This is the last gear of a toy crawler's drive, and it turns the wheel's shaft. It runs at 106 rpm with 0.05 N m, and 0.22 N m when the track jams. We need 200,000 a year.

Datum is the shaft's inner end, z = 0, in mm. The steel shaft is knurled at 2.8 for 8, then 3.0. The driving pinion has 10 teeth, module 0.7, 20 degrees, shifted out by 0.4 module. Its axis lies 14.2 away and its teeth run from z = 0.4 to 6.1. The ratio is 3:1.

A fixed ring round the axis, 6.12 inside and 8.8 outside, reaches up to z = 2.8 and is your inner bearing. On the other side a fixed thrust face lies at z = 5.8, with a 6.5 hole. The case's wall is 11.7 from the axis.

Thirty teeth follow from the ratio. I mould the gear in acetal, which runs quietly and bears shock. A jam puts 0.22 / 0.01065 = 21 N on the teeth. These teeth are thinned, and shifted in by 0.1 module, so their form factor is only about 0.25. With 5.2 mm of shared face that is about 23 MPa. Acetal yields at some 65 MPa, so no clutch is needed.

The teeth run from z = 0.3 to 5.6. The bearing ring lies within that width, so the gear has a recess 16 mm wide on its inner side and a 2 mm web at the outer end. A 6.0 mm hub comes down through the recess and runs in the ring. The web has 0.2 mm to the thrust face.

Outward the hub goes on to z = 8, to grip the whole knurl in a 2.76 mm bore. At 0.22 N m the plastic there shears at only 157 N / 70 mm² = 2.2 MPa. The teeth are thinned by 0.1 mm for backlash, and their tips clear the case by nearly 0.5.

The model, in CadQuery:

```python
"""Output gear. Pressed flush on the shaft. z = 0 is the hub's inner end, which runs in the fixed ring."""

import math
import cadquery as cq

SHAFT_Y = 0.8
SHAFT_PRESS = 2.76
KNURL_L = 8
LAST_MODULE = 0.7
BACKLASH = 0.14
LARGE_TEETH = 30
OUTPUT_Z = (1.1, 6.4)
OUTPUT_HUB = 6


def gear_outline(plane, teeth, module):
    """Involute teeth, 20 degrees, with fully rounded roots. Wheels are thinned by the backlash.

    The contact ratio is 1.45, and stays over 1.15 when all the bearings' play opens the centres.
    """
    shift, addendum, thinned = -0.1, 1.15, BACKLASH
    pitch = module * teeth / 2
    base, root, tip = pitch * math.cos(math.radians(20)), pitch + module * (shift - 1.35), pitch + module * (shift + addendum)
    thick = module * (math.pi / 2 + 2 * shift * math.tan(math.radians(20)) - thinned)
    foot = root + 0.55 * module
    middle = (foot + tip) / 2

    def involute(radius):
        angle = math.acos(min(base / radius, 1))
        return math.tan(angle) - angle

    def half(radius):
        return math.degrees(thick / (2 * pitch) + involute(pitch) - involute(radius))

    def at(radius, angle):
        return radius * math.cos(math.radians(angle)), radius * math.sin(math.radians(angle))

    profile = plane.moveTo(*at(foot, -half(foot)))
    for k in range(teeth):
        turn = 360 * k / teeth
        profile = (
            profile
            .threePointArc(at(middle, turn - half(middle)), at(tip, turn - half(tip)))
            .lineTo(*at(tip, turn + half(tip)))
            .threePointArc(at(middle, turn + half(middle)), at(foot, turn + half(foot)))
            .threePointArc(at(root, turn + 180 / teeth), at(foot, turn + 360 / teeth - half(foot)))
        )
    return profile.close()


low, high = (z - SHAFT_Y for z in OUTPUT_Z)

wheel = gear_outline(cq.Workplane("XY", origin=(0, 0, low)), LARGE_TEETH, LAST_MODULE).extrude(high - low)
recess = cq.Workplane("XY", origin=(0, 0, low)).circle(16 / 2).extrude(high - 2 - low, taper=3)
hub = cq.Workplane("XY").circle(OUTPUT_HUB / 2).extrude(KNURL_L).faces("<Z").edges().fillet(0.3)
bore = cq.Workplane("XY", origin=(0, 0, -1)).circle(SHAFT_PRESS / 2).extrude(KNURL_L + 2)

gear = wheel.cut(recess).union(hub).cut(bore)

# The countersink at the mouth of the bore
result = gear.faces(">Z").edges(cq.selectors.RadiusNthSelector(0)).chamfer(0.3)
```
